The battery of a cleaning drone slides into a hanging sheet box from the rear, and this piece frames that opening, 120 a year. Sizes are from the box's centreline and the underside of its floor. The box is 238 mm wide and 164.5 mm high. The pack is 190 mm wide and its top is at 113.5 mm. The box's side flanges run inward to 101 mm and take 3 mm rivets. Between them the floor runs on to the rear as a lip, 200 mm wide and 9 mm past the flanges, in which the door stands. A support above takes M4 screws at a height of 134 mm, 26, 57 and 88 mm either side, and ends at 120.5 mm. A 36 x 17 mm battery socket is centred at 133 mm. The door's two M4 screws enter nuts in the flanges at 109.5 mm either side, 67 mm up. In a hard landing 625 N pass from the flanges to the support.

Everything here lies in one plane, so the frame is a flat blank of 1.5 mm 5052-H32, laser cut with all its holes and anodised.

It is an upside-down U. The doorway is 201 mm wide and reaches up to 119 mm, which gives the pack 5.5 mm at each side and above. It is open at the bottom, so no sill stands in the way as the pack slides along the floor. The floor's lip passes out between the legs with 0.5 mm at each side.

The legs are 18.5 mm wide and cover the flanges. Four rivets in each share the landing load: 625 / 8 = 78 N, or 16 MPa of bearing pressure in a 3.2 mm hole. Between them is a 4.5 mm hole for the door's screw.

The top bar is 45.5 mm deep and takes the six M4 screws. The socket's window has 0.3 mm of play all round and leaves a 5.2 mm strip above the doorway.

The part in CadQuery (millimetres):

```python
"""Door frame, drawn flat with y upward. The underside of the box's floor is at y = -203."""

import cadquery as cq

CLEAR = {3: 3.4, 4: 4.5, 5: 5.5}
STUB_H = 52
PLATE_T = 2.5
DECK_TOP = STUB_H / 2 + PLATE_T
BOX_W = 238
BOX_BOTTOM = -203
BOX_T = 1.5
BOX_FLANGE = 18
HANGER_L = 10
BOX_TOP = -DECK_TOP - HANGER_L
TOP_ROW_X, TOP_ROW_Z = (26, 57, 88), -69
SIDE_RIVETS = [(s * 109.5, z) for s in (-1, 1) for z in (-92, -113, -160, -181)]
RIVET_HOLE = 3.2
INLET = (36, 17)
DOOR_SCREWS = [(s * 109.5, -136) for s in (-1, 1)]
DOORWAY_TOP = -84
FLOOR_FLANGE = BOX_W / 2 - BOX_FLANGE - 1
TOP_ROW = [(s * x, TOP_ROW_Z) for x in TOP_ROW_X for s in (-1, 1)]
INLET_Z = TOP_ROW_Z - 1

panel = (
    cq.Workplane("XY", origin=(0, (BOX_TOP + BOX_BOTTOM) / 2, 0))
    .rect(BOX_W, BOX_TOP - BOX_BOTTOM)
    .extrude(BOX_T)
    .edges("|Z")
    .fillet(3)
)

doorway = (
    cq.Workplane("XY", origin=(0, DOORWAY_TOP - 150 / 2, 0))
    .rect(2 * FLOOR_FLANGE + 1, 150)
    .extrude(BOX_T)
    .edges("|Z")
    .fillet(6)
)

inlet = (
    cq.Workplane("XY", origin=(0, INLET_Z, 0))
    .rect(INLET[0] + 0.6, INLET[1] + 0.6)
    .extrude(BOX_T)
    .edges("|Z")
    .fillet(2)
)

frame = (
    panel.faces(">Z")
    .workplane(origin=(0, 0, 0))
    .pushPoints(TOP_ROW + DOOR_SCREWS)
    .hole(CLEAR[4])
    .pushPoints(SIDE_RIVETS)
    .hole(RIVET_HOLE)
    .cut(doorway)
    .cut(inlet)
)

result = frame
```
